- Winds one of four hoist belts: 16 × 0.8 mm, 2,600 mm of stroke, coil at most 100 mm across.
- Shaft: 22 mm with a 6 mm key. Four drums sit on it in two pairs; each has 28 mm of its length. Neighbours are keyed half a turn apart.
- The belt ends in a 5.8 mm eye on a 4 × 24 mm pin. A fitter must be able to drive that pin out along the shaft, past the neighbouring drum, with a 3.5 mm drift.
- The conductors of two belts enter the shaft by a 5 mm hole opposite the key.
- A fixed roller of 15 mm radius stands 76 mm from the shaft's centre.
- Load: 103 N of belt pull if only two belts carry. Speed 200 rpm.
- Cleanroom air; 800 a year.

A core of 82 mm holds the stroke and still keeps about 2.3 turns at the bottom, so friction relieves the pin. The lane is 17 mm wide for the 16 mm belt. Flanges of 110 mm stand 5 mm above the full coil and pass the roller with 6 mm to spare.

The drum is turned from 6061-T6, then pocketed, drilled and broached. The pocket's floor is at 33 mm radius and the pin at 37, so the eye lies 1.1 mm below the core and the first turn passes over it smoothly. Over a sharp edge the belt, with its steel cord and conductors, would bend nearly 40 degrees as it climbs from the pin to the core, so both edges that run across the lane are rounded to 2 mm. A larger round would let the first turn down on to the eye. The pocket's corners, of 3.2 mm radius, would still leave the outer 3 mm of each side of the belt on a sharp edge, so above 37.5 mm radius a 3 mm cutter opens the pocket out to both flanges. The pin presses into both flanges.

Opposite the pin, a 5 mm hole goes right through. Because neighbours are half a turn apart, it lines up with the next drum's pin and lets the drift in. A radial 5 mm hole leads the conductors to the shaft. Four 16 mm holes save weight.

CAD program (OpenSCAD, mm):

```openscad
// Drum. The belt's eye lies in the pocket opposite the keyway, on a pin through both flanges.

$fn = 96;
eps = 0.01;

PRESS = 0.02;  // a pressed seat is N7, this much under its bearing or pin
DRUM_CORE = 82;
DRUM_FLANGE = 110;
DRUM_HUB = 36;
DRUM_L = 28;
HUB_STEP = 2.5;
BELT_W = 16;
BELT_PIN = [4, 24];
DRUM_BORE = 22;
DRUM_POCKET = [14, BELT_W + 0.6, 33];
POCKET_R = 3.2;
EYE_R = 37;
// from this radius outward the pocket is as wide as the lane, so that its rounded lips carry the whole belt
MOUTH_FLOOR = 37.5;
LIP_R = 2;
DRIFT_WAY = 5;  // through this drum, to drive the neighbouring drum's pin out and in when the belts are changed
WIRE_WAY = 5;
EDGE = 0.3;

BELT_PIN_SEAT = BELT_PIN[0] - PRESS;

width = DRUM_POCKET[0];
length = DRUM_POCKET[1];
floor = DRUM_POCKET[2];

function keyway_top(bore, width) = bore / 2 + width / 2 - 0.2;

module keyway(bore, width, l) {
    translate([0, -width / 2, -l / 2 - eps])
        cube([keyway_top(bore, width), width, l + 2 * eps]);
}

// A rounded rectangle, extruded upward.
module pad(width, height, radius, depth) {
    linear_extrude(depth)
        offset(r = radius)
            square([width - 2 * radius, height - 2 * radius], center = true);
}

module drill(diameter, at) {
    translate([at[0], at[1], -DRUM_L / 2])
        cylinder(d = diameter, h = DRUM_L);
}

// A body of revolution about z, with chamfered edges.
module body() {
    bore = DRUM_BORE / 2;
    hub = DRUM_HUB / 2;
    core = DRUM_CORE / 2;
    rim = DRUM_FLANGE / 2;
    end = DRUM_L / 2;
    outside = end - HUB_STEP;
    lane = (BELT_W + 1) / 2;
    rotate_extrude($fn = 360)
        polygon([
            [bore + EDGE, -end], [hub - EDGE, -end],
            [hub, -end + EDGE], [hub, -outside],
            [rim - EDGE, -outside], [rim, -outside + EDGE],
            [rim, -lane - EDGE], [rim - EDGE, -lane],
            [core, -lane], [core, lane],
            [rim - EDGE, lane], [rim, lane + EDGE],
            [rim, outside - EDGE], [rim - EDGE, outside],
            [hub, outside], [hub, end - EDGE],
            [hub - EDGE, end], [bore + EDGE, end],
            [bore, end - EDGE], [bore, -end + EDGE]
        ]);
}

// What the rounding takes off the lip between the pocket's side and the core.
module lip() {
    y = width / 2 + LIP_R;
    r = DRUM_CORE / 2 - LIP_R;
    x = -sqrt(r * r - y * y);
    out = DRUM_CORE / 2 + 2;
    difference() {
        polygon([
            [x, y],
            [x, width / 2 - 1],
            [-out, width / 2 - 1],
            [x, y] * out / r
        ]);
        translate([x, y]) circle(LIP_R);
    }
}

module mouth() {
    linear_extrude(BELT_W + 1, center = true) {
        translate([-DRUM_CORE / 2 - 1, -width / 2])
            square([DRUM_CORE / 2 + 1 - MOUTH_FLOOR, width]);
        lip();
        mirror([0, 1]) lip();
    }
}

difference() {
    body();
    keyway(DRUM_BORE, 6, DRUM_L);
    for (a = [45 : 90 : 315])
        drill(16, 57 / 2 * [cos(a), sin(a)]);
    translate([-floor, 0, 0])
        rotate([90, 0, -90])
            pad(width, length, POCKET_R, DRUM_CORE / 2 - floor);
    mouth();  // a 3 mm cutter may leave its radius in the corners
    drill(BELT_PIN_SEAT, [-EYE_R, 0]);
    drill(DRIFT_WAY, [EYE_R, 0]);
    rotate([0, -90, 0])
        cylinder(d = WIRE_WAY, h = floor + eps);
}
```
